Fish are fed through an opening in an aquarium's cover. Design its lid, which a wet finger must be able to lift, and which stays open by itself until pushed back. We build 1,000 a year.

The opening is 108 mm wide and 80 mm front to back. Its centre, at the level of the lid's seat, is the datum. A rim round it rises 3 mm, and the lid should finish level with that. Along the front, a ledge at datum level reaches 3 mm into the opening. A 4 mm steel pin crosses the full width, 32.8 mm behind the centre and 2.5 mm below datum.

With the lid open, at least 90 × 60 mm must stay clear. Below is warm, damp air.

The lid is a 3 mm ABS plate, 107 mm wide, with 0.5 mm of clearance at the sides and front. Its front edge lies 2.5 mm onto the ledge, and its top is level with the rim.

Two lugs hang 7 mm down at the rear corners and turn on the pin. They are only 3 mm thick and sit at the outer edges, so 101 mm stays clear between them.

The plate ends 4 mm behind the pin. When it opens, its top face comes to lean on the rim's rear edge. That edge is 7.2 mm behind the pin and 5.5 mm above it, which stops the lid at 2 × atan(7.2/5.5) = 105°. It is then past upright, and its own weight holds it.

A 25 mm hole near the front takes the finger. The lid is moulded with 1° of draft. The 4.2 mm pin holes are drilled afterwards, which saves side cores in the tool.

CAD program (CadQuery, mm):

```python
"""Flap."""

from math import radians, tan
import cadquery as cq

FINGER_D = 25
BEZEL = (124, 96)
RIM = 8
FLAP_T = 3
DRAFT = 1
FLAP_GAP, FLAP_SWING, FLAP_TAIL, LUG = 0.5, 105, 4, (3, 12, 7)
FLAP_HOLE = 4.2
FLAP_PIN_DROP = 2.5
FEED = (BEZEL[0] - 2 * RIM, BEZEL[1] - 2 * RIM)
COLLAR = (FEED[0] + 2 * FLAP_T, FEED[1] + 2 * FLAP_T)
FLAP_AXIS = FEED[1] / 2 - (FLAP_T + FLAP_PIN_DROP) * tan(radians(FLAP_SWING / 2))


def rounded_rect(width, height):
    return cq.Sketch().rect(width, height).vertices().fillet(FLAP_GAP)


FLAP_W = FEED[0] - 2 * FLAP_GAP

front, back = -FEED[1] / 2 + FLAP_GAP, FLAP_AXIS + FLAP_TAIL
flap = (
    cq.Workplane("XY", origin=(0, (front + back) / 2, 0))
    .placeSketch(rounded_rect(FLAP_W, back - front))
    .extrude(FLAP_T, taper=DRAFT)
)
finger_hole = (
    cq.Workplane("XY", origin=(0, front + FINGER_D / 2 + RIM, 0))
    .circle(FINGER_D / 2)
    .extrude(FLAP_T, taper=-DRAFT)
)
lug = (
    cq.Workplane("XY", origin=((FLAP_W - LUG[0]) / 2, back - LUG[1] / 2, 0))
    .placeSketch(rounded_rect(*LUG[:2]))
    .extrude(-LUG[2], taper=DRAFT)
)
pin_hole = (
    cq.Workplane("YZ", origin=(-COLLAR[0] / 2, FLAP_AXIS, -FLAP_PIN_DROP))
    .circle(FLAP_HOLE / 2)
    .extrude(COLLAR[0])
)

result = flap.cut(finger_hole).union(lug).union(lug.mirror("YZ")).cut(pin_hole)
```
